The brush roller of a robot vacuum turns in a frame that floats on the floor. This part is the frame's upper half. Origin: the roller's axis at mid-length.

- Roller: 42 mm across, 140 mm long.
- Right end: a gear case closes it 75 mm out, with 2.2 mm screws 14.5 mm ahead and behind at 19.5 mm up, and 25 mm behind at 4 mm up.
- Left end: a bearing block 15 mm square starts 78 mm out.
- Left pivot: a 3 mm pin, 81 mm out, 60 mm ahead, level with the axis, in a slot 6.5 mm wide.
- Rear: dust leaves through a bellows whose cuff is 69.3 × 16.8 mm, centred 12.25 mm up, from 24.6 to 27.6 mm behind.
- Below: a guard's clips, 11 mm wide, grip a 2 mm edge 27 mm ahead (20 mm right, 50 mm left) and behind (55 mm each side).
- The bay's roof, 32 mm up, must stop the frame after 5 mm of rise.
- The bottom cover's rim, under the left arm 31 mm ahead and 5.2 mm down, must stop it after 2.5 mm of drop.
- A jam drags the roller with 12 N.

Half a tube is the natural form: it is open at the axis, so the roller goes in from below and the core pulls out the same way. Inside it has a radius of 22 mm, 1 mm more than the roller, with 2 mm walls in ABS.

The dust throat is 66 × 13.5 mm inside. Its spigot carries the bellows.

A flange 54 mm wide stiffens the lower edge and gives the guard's clips their hold. Small nibs beside two of the clips keep the guard from sliding sideways.

The pivot arm is 3.4 mm thick. Half of the 12 N drag goes through it, so a gusset up to 14 mm high ties it into the end wall. Two pads on top, at 26.9 mm, meet the bay's roof when the frame has risen 5 mm. The arm's underside, 4 mm below the axis, meets the cover's rim when it has dropped 2.5 mm.

Injection moulding needs slides for the throat, the gear case's face and the pivot's hole. The left end wall is notched for the upper half of the bearing block.

The model, in CadQuery:

```python
"""Roller hood."""

import cadquery as cq

DRAFT = 1
THIN_WALL = 2
SMALL_BOSS = 4.8
SMALL_PILOT = 1.7
PIN_PRESS = 0.02
PLAY = 0.2
FRAME_ARM = 60
FRAME_ARM_T = 3.4
HOOD_R, HOOD_X0, HOOD_X1, HOOD_FLANGE, HOOD_STOP = 22, -75, 78, 27, 26.9
HOOD_SCREWS = [(14.5, 19.5), (-14.5, 19.5), (-25, 4)]
THROAT_X, THROAT_Z0, THROAT_Z1, THROAT_ROOT, THROAT_END = 33, 5.5, 19, 24.4, 27.6
END_CAP = 15
PIVOT_PIN = 3
PIVOT_BOSS = 6
GUARD_CLIPS = [(-20, -1), (50, -1), (-55, 1), (55, 1)]
SIDES = (1, -1)


def block(x0, x1, y0, y1, height, taper=0):
    """A block standing on z = 0, narrowing by its draft on the way up."""
    return (
        cq.Workplane("XY", origin=((x0 + x1) / 2, (y0 + y1) / 2, 0))
        .rect(x1 - x0, y1 - y0)
        .extrude(height, taper=taper)
    )


def throat(margin=0):
    return (
        cq.Sketch()
        .rect(2 * (THROAT_X + margin), THROAT_Z1 - THROAT_Z0 + 2 * margin)
        .vertices()
        .fillet(2.5 + margin)
    )


end = HOOD_X1 + THIN_WALL
throat_z = (THROAT_Z0 + THROAT_Z1) / 2

hood = (
    cq.Workplane("YZ", origin=(HOOD_X0, 0, 0))
    .circle(HOOD_R + THIN_WALL)
    .extrude(end - HOOD_X0)
    .intersect(block(HOOD_X0 - 5, end, -30, 30, 30, DRAFT))
    .union(block(HOOD_X0, end, -HOOD_FLANGE, HOOD_FLANGE, THIN_WALL))
)

# locate the guard's clips
hood = hood.union(
    cq.Workplane("XY")
    .pushPoints([(x + way * 7.2, side * HOOD_FLANGE) for x, side in GUARD_CLIPS[1:3] for way in SIDES])
    .rect(3, 3)
    .extrude(THIN_WALL)
)

throat_block = (
    cq.Sketch()
    .polygon([
        (-THROAT_X - 2.4, 0),
        (THROAT_X + 2.4, 0),
        (THROAT_X + 2, THROAT_Z1 + 2),
        (-THROAT_X - 2, THROAT_Z1 + 2),
        (-THROAT_X - 2.4, 0),
    ])
    .vertices(">Y")
    .fillet(4)
)
hood = hood.union(
    cq.Workplane("XZ", origin=(0, THROAT_ROOT, 0)).placeSketch(throat_block).extrude(THROAT_ROOT - 10)
)
hood = hood.union(
    cq.Workplane("XZ", origin=(0, THROAT_ROOT, throat_z))
    .workplane(invert=True)
    .placeSketch(throat(1.65))
    .extrude(THROAT_END - THROAT_ROOT, taper=0.5)
)

for y, z in HOOD_SCREWS:
    foot = max(z - 6, 0)
    hood = hood.union(
        cq.Workplane("YZ", origin=(HOOD_X0, 0, 0))
        .moveTo(-y - SMALL_BOSS / 2, foot)
        .lineTo(-y + SMALL_BOSS / 2, foot)
        .lineTo(-y + SMALL_BOSS / 2, z)
        .threePointArc((-y, z + SMALL_BOSS / 2), (-y - SMALL_BOSS / 2, z))
        .close()
        .extrude(8)
    )

# meet the bay's roof at full float
hood = hood.union(
    cq.Workplane("XY", origin=(0, 0, HOOD_R))
    .pushPoints([(-40, 0), (40, 0)])
    .rect(2.8, 4)
    .extrude(HOOD_STOP - HOOD_R, taper=DRAFT)
)

# the pivot arm on the left, which a gusset joins to the hood's end wall
gusset = (
    cq.Workplane("YZ", origin=(HOOD_X1, 0, 0))
    .polyline([(-FRAME_ARM, 0), (-10, 0), (-10, 14), (-20, 14), (-29, 5), (-FRAME_ARM, 4)])
    .close()
    .extrude(FRAME_ARM_T)
    .intersect(block(HOOD_X1, HOOD_X1 + FRAME_ARM_T, -FRAME_ARM, -16, 14, DRAFT))
)
arm = (
    cq.Workplane("XY", origin=(HOOD_X1 + FRAME_ARM_T / 2, -(FRAME_ARM + HOOD_R + 3) / 2, 0))
    .workplane(invert=True)
    .rect(FRAME_ARM_T, FRAME_ARM - HOOD_R - 3)
    .extrude(4, taper=DRAFT)
)
pivot = cq.Workplane("YZ", origin=(HOOD_X1, -FRAME_ARM, 0))
hood = hood.union(gusset).union(arm).union(pivot.circle(4).extrude(PIVOT_BOSS))

hood_room = (
    cq.Workplane("YZ", origin=(HOOD_X0 - 5, 0, 0))
    .circle(HOOD_R)
    .extrude(HOOD_X1 - HOOD_X0 + 5)
    .intersect(block(HOOD_X0 - 5, HOOD_X1, -30, 30, 30, DRAFT))
)
throat_bore = (
    cq.Workplane("XZ", origin=(0, THROAT_END, throat_z))
    .placeSketch(throat(0.1))
    .extrude(THROAT_END, taper=0.5)
)
notch = END_CAP + PLAY + 0.1
cap_notch = block(HOOD_X1 - 3, HOOD_X1 + 5, -notch / 2, notch / 2, (END_CAP + PLAY) / 2, 0.5)
hood = hood.cut(hood_room).cut(throat_bore).cut(cap_notch)

hood = hood.cut(pivot.circle((PIVOT_PIN - PIN_PRESS) / 2).extrude(PIVOT_BOSS))
hood = hood.cut(
    cq.Workplane("YZ", origin=(HOOD_X0, 0, 0))
    .pushPoints([(-y, z) for y, z in HOOD_SCREWS])
    .circle(SMALL_PILOT / 2)
    .extrude(6.5)
)

result = hood
```
